- A surround that closes the body off from the opening in which a drone's camera head turns. It keeps most dust and dew out of the nose.
- Datum: y aft from the nose tip, z up from the chord plane, x = 0 on the centre line.
- Above: a flat deck, underside at z +2, bonded on.
- Below: the belly's skin, its inside at z −51 at y 40 and −80 at y 150 on the centre line. The skin's opening will be cut to match this part.
- The head turns about a vertical axis at y 49 and sweeps a radius of 42.2 mm.
- The head's mounting plate is lifted in from below. Its three ears have a 6 mm radius about (±41, 54) and (0, 95).
- Room: y 2.5 to 111.
- It carries only air loads. 150 a year.

A round hole about the pan axis would need a 52 mm radius to pass the plate's rear ear at y 101, and would run out through the nose. So the outline is two circles joined by tangents: 24 mm radius at y 28, and 48 mm at y 54. The rear circle clears each ear by 1 mm. The flanks pass 43.4 mm from the pan axis, just over 1 mm outside the swept head.

The lower edge has to follow a doubly curved belly. A bent strip could do that, but its edge must be cut to the developed curve, and it needs a former to hold the outline and a joint to close it. Sintered PA12 takes that shape with no tool. The wall is 1 mm, since only air presses on it. Its top lies flat against the deck, and its foot stops 0.2 mm short of the skin to leave room for epoxy.

CAD program (CadQuery, mm):

```python
"""Gimbal well."""

import math
import cadquery as cq

TE = 1372
PLAN = [(0, 0), (40, 62), (150, 110), (300, 131), (450, 151), (550, 168), (650, 214), (800, 325), (1000, 493), (1200, 685), (TE, 858)]  # y, half width
CROWN = [(0, 0), (40, 41), (150, 76), (300, 96), (550, 94), (800, 77), (1100, 47), (TE, 0)]  # y, height on the centre line
KEEL = [(0, 0), (40, 51), (150, 80), (300, 95), (550, 80), (800, 51), (1100, 28), (TE, 0)]  # y, depth on the centre line
WEDGE = {1: 0.18, -1: 0.10}  # slope of the upper and the lower wing surface at the trailing edge
HUMP = 170  # half width at which the body fades into the wing
CHINE, CHINE_END = 7, 640  # the forebody's halves meet in a crease, this far short of their widest line
STATIONS = [0.05, 0.4, 1.2, 3, 6, 10, 16, 24, 34, 46, 60, 80, 100, 125, *range(150, TE - 20, 35), TE + 6]
BOND = 0.2  # epoxy line under the skins
SKIRT = 15  # the moulds run on past the chord plane
STRIP_T = 4
WELL, WELL_WALL = [(28, 24), (54, 48)], 1  # y and radius of the front and the rear of the opening


def batten(rows):
    """A fair curve through (y, size) rows, round at the nose."""
    s, v = [math.sqrt(r[0]) for r in rows], [r[1] for r in rows]
    bend = [0.0] * len(s)
    for _ in range(60):
        for k in range(1, len(s) - 1):
            a, b = s[k] - s[k - 1], s[k + 1] - s[k]
            bend[k] = (6 * ((v[k + 1] - v[k]) / b - (v[k] - v[k - 1]) / a) - a * bend[k - 1] - b * bend[k + 1]) / (2 * (a + b))

    def size(y):
        r = math.sqrt(max(y, 1e-6))
        k = min(max(sum(knot <= r for knot in s), 1), len(s) - 1)
        h = s[k] - s[k - 1]
        a, b = (s[k] - r) / h, (r - s[k - 1]) / h
        return a * v[k - 1] + b * v[k] + ((a**3 - a) * bend[k - 1] + (b**3 - b) * bend[k]) * h * h / 6

    return size


half_width, ridge = batten(PLAN), {1: batten(CROWN), -1: batten(KEEL)}


def mould(x, y, side):
    """How far the inside of the upper (1) or lower (-1) skin lies from the chord plane: a round-nosed wing section with the body's hump on it."""
    w, chine = half_width(y), CHINE * math.sin(math.pi * min(y / CHINE_END, 1)) ** 2

    def wing(x):
        behind_edge = 1.15 * max(w * w - x * x, 0) / (w + math.hypot(x, 80))
        return WEDGE[side] * (TE - y) * math.sqrt(behind_edge / math.hypot(behind_edge + TE - y, 30))

    hump = (ridge[side](y) + chine - wing(0)) * math.sqrt(max(1 - (x / w) ** 2, 0)) * math.exp(-((x / HUMP) ** 4))
    return wing(x) + hump - chine - BOND


def closed(*curves):
    """A wire of fair curves through lists of points, each joined to the next by a straight line."""
    edges = []
    for points, following in zip(curves, (*curves[1:], curves[0])):
        if len(points) > 1:
            edges.append(cq.Edge.makeSpline(points, parameters=list(range(len(points)))))
        edges.append(cq.Edge.makeLine(points[-1], following[0]))
    return cq.Wire.assembleEdges(edges)


def hull(side, out):
    """The upper or lower half of the airframe as one solid, `out` larger than its mould."""

    def point(y, u):
        w, s = half_width(y), math.sin(u * math.pi / 2)
        crowd = 1 / math.hypot(1, w / 320)
        x = w * s * (crowd + (1 - crowd) * s * s)
        return cq.Vector(x, y, side * mould(x, y, side))

    def grown(y, u):
        v = max(min(u, 0.998), -0.998)
        normal = (point(y, v + 0.001) - point(y, v - 0.001)).cross(point(y + 0.01, v) - point(y - 0.01, v)).normalized()
        return point(y, u) + normal * (out * side)

    sections = []
    for y in STATIONS:
        arch = [grown(y, k / 20) for k in range(-20, 21)]
        if y in (STATIONS[0], STATIONS[-1]):
            flat_y = arch[20].y
            arch = [cq.Vector(p.x, flat_y, p.z) for p in arch]
        foot = cq.Vector(arch[-1].x + 1, arch[-1].y, -side * SKIRT)
        sections.append(closed(arch, [foot], [cq.Vector(-foot.x, foot.y, foot.z)]))
    return cq.Solid.makeLoft(sections)


def well_outline(grow=0):
    """The opening under the nose: two circles and their tangents."""
    (y0, r0), (y1, r1) = [(y, r + grow) for y, r in WELL]
    sin = (r1 - r0) / (y1 - y0)
    cos = math.sqrt(1 - sin * sin)
    return (
        cq.Workplane("XY")
        .moveTo(-r0 * cos, y0 - r0 * sin)
        .threePointArc((0, y0 - r0), (r0 * cos, y0 - r0 * sin))
        .lineTo(r1 * cos, y1 - r1 * sin)
        .threePointArc((0, y1 + r1), (-r1 * cos, y1 - r1 * sin))
        .close()
    )


result = (
    well_outline(WELL_WALL)
    .extrude(-90 - STRIP_T / 2)
    .translate((0, 0, STRIP_T / 2))
    .intersect(cq.Workplane(obj=hull(-1, -BOND)))
    .cut(well_outline().extrude(100, both=True))
)
```
